- Pull for a sprung locking pin on a drone; four lock the folding arms and one the battery. Users wear gloves.
- Datum: the outer end of the lock's barrel, a 13 mm hexagon (15 mm over its corners); z outward along the pin.
- The pin's end has an M4 × 0.7 thread from z 1.5 to z 8.5.
- As the lock wears, the pin must be free to move 1.5 mm further in.
- Pull: about 7 N shut, rising to 15 N at the full stroke of 6.5 mm, plus a tug to free a tapered seat.
- Mud, pesticide, washing.
- 1,500 a year.

The knob is round and small, so it is turned from 22 mm bar in 6061-T6 and anodised against the spray.

Gloved fingers need an edge to hook behind. I give it a 20 mm rim, which stands 2.5 mm proud of the barrel's corners and 3.5 mm proud of its flats. A 10 mm neck joins it to the pin, and a cone between the two lets the fingertips settle. With the lock shut, the rim's inner edge is 7.5 mm from the barrel.

The neck starts at z 1.5, exactly the travel kept for wear, so the knob never stops the pin from seating. The whole knob is 10 mm long. Its M4 thread goes right through, which is simpler to tap than a blind hole, and the pin fills 7 mm of it.

CAD program (FreeCAD, mm):

```python
"""Lock knob. The barrel's outer end, z 0 in the brief, lies at z = -49 here, and outward along the pin is -z."""

import FreeCAD as App
import Part
from FreeCAD import Vector

lock_reserve = 1.5
barrel_end = -49


def half_section(points):
    """A face through (radius, z), to revolve about Z."""
    corners = [Vector(r, 0, z) for r, z in points]
    return Part.Face(Part.makePolygon(corners + corners[:1]))


def post(x, y, z0, z1, d):
    return Part.makeCylinder(d / 2, z1 - z0, Vector(x, y, z0))


knob_top = barrel_end - lock_reserve


def lock_knob_profile():
    return [(0, knob_top - 10), (9, knob_top - 10), (10, knob_top - 9), (10, knob_top - 6), (5, knob_top - 4), (5, knob_top - 0.5), (4.5, knob_top), (0, knob_top)]


def make_lock_knob():
    knob = half_section(lock_knob_profile()).revolve(Vector(0, 0, 0), Vector(0, 0, 1), 360)
    return knob.cut(post(0, 0, knob_top - 11, 0, 4))


result = make_lock_knob()
Part.show(result)
```
